Each position sensor on a fire monitor sits in a round housing that is opened to set its zero. Design what closes the housing. Depths are measured inward from the housing's open face.

- The housing is 38 mm outside. Its mouth is 33.9 mm wide down to 2 mm, then has an M33 × 1 thread from 2 to 5.5 mm.
- A 31 × 1.5 mm O-ring must seal the mouth to IP65.
- The potentiometer is 22.2 mm thick and its back lies 5 mm deep. Its soldering lugs reach 15 mm from the axis and start 7.2 mm deep. Neither may be touched.
- It should stand little proud of the housing and give hoses nothing to catch.
- It sits on a truck roof in sun, rain and hose water.
- Make 600 a year, two per monitor.

The lid has to screw in, squeeze a ring and stay clear of what lies just behind it. Turning from 6061 bar gives thread, seal seat and hollow on one axis.

A 38 mm flange, 2 mm thick, matches the housing and stops on its face. Below it a 31.5 mm neck holds the O-ring. The gap to the 33.9 mm mouth is 1.2 mm, so the 1.5 mm cord is squeezed by a fifth. The thread ends 5.2 mm deep, 2 mm short of the lugs.

A solid plug would hit the potentiometer. The inside is therefore bored to 28 mm up to a depth of 1.5 mm, which leaves 3.5 mm behind the potentiometer's back. The outer face is dished by 0.8 mm. Two blind 2 mm holes, 18 mm apart, take a pin spanner, so no hexagon stands out.

The part in CadQuery (millimetres):

```python
"""Sensor lid; z runs outward along the potentiometer's axis, and the housing's open face lies at z = 31."""

import cadquery as cq

SENSOR_LARGE = 38
SENSOR_FRONT = 31
LID_FACE = 33
LID_THREAD = 33
LID_SEAL = LID_THREAD + 0.9
LID_DISH, LID_BORE, LID_FLOOR = 0.8, 28, SENSOR_FRONT - 1.5
HOLE_D, HOLE_DEPTH = 2, 1.2  # depth to the end of the full diameter

end, neck = SENSOR_FRONT - 5.5 + 0.3, SENSOR_FRONT - 2


def turn(points):
    """Revolves a half section of (diameter, height) points about the z axis."""
    return cq.Workplane("XZ").polyline([(d / 2, z) for d, z in points]).close().revolve(360, (0, 0, 0), (0, 1, 0))


part = turn([
    (0, LID_FLOOR), (LID_BORE, LID_FLOOR), (LID_BORE, end), (LID_THREAD, end),
    (LID_THREAD, neck), (LID_SEAL - 2.4, neck), (LID_SEAL - 2.4, SENSOR_FRONT), (SENSOR_LARGE, SENSOR_FRONT),
    (SENSOR_LARGE, LID_FACE), (SENSOR_LARGE - 5, LID_FACE), (SENSOR_LARGE - 8, LID_FACE - LID_DISH), (0, LID_FACE - LID_DISH),
])
part = part.faces("<Z").edges(cq.selectors.RadiusNthSelector(-1)).chamfer(0.5)
part = part.faces(">Z").edges(cq.selectors.RadiusNthSelector(-1)).chamfer(0.5)

# for a pin spanner
drill = turn([(0, 0.5), (HOLE_D, 0.5), (HOLE_D, -HOLE_DEPTH), (0, -HOLE_DEPTH - 0.3 * HOLE_D)])
for x in (-9, 9):
    part = part.cut(drill.translate((x, 0, LID_FACE - LID_DISH)))

result = part
```
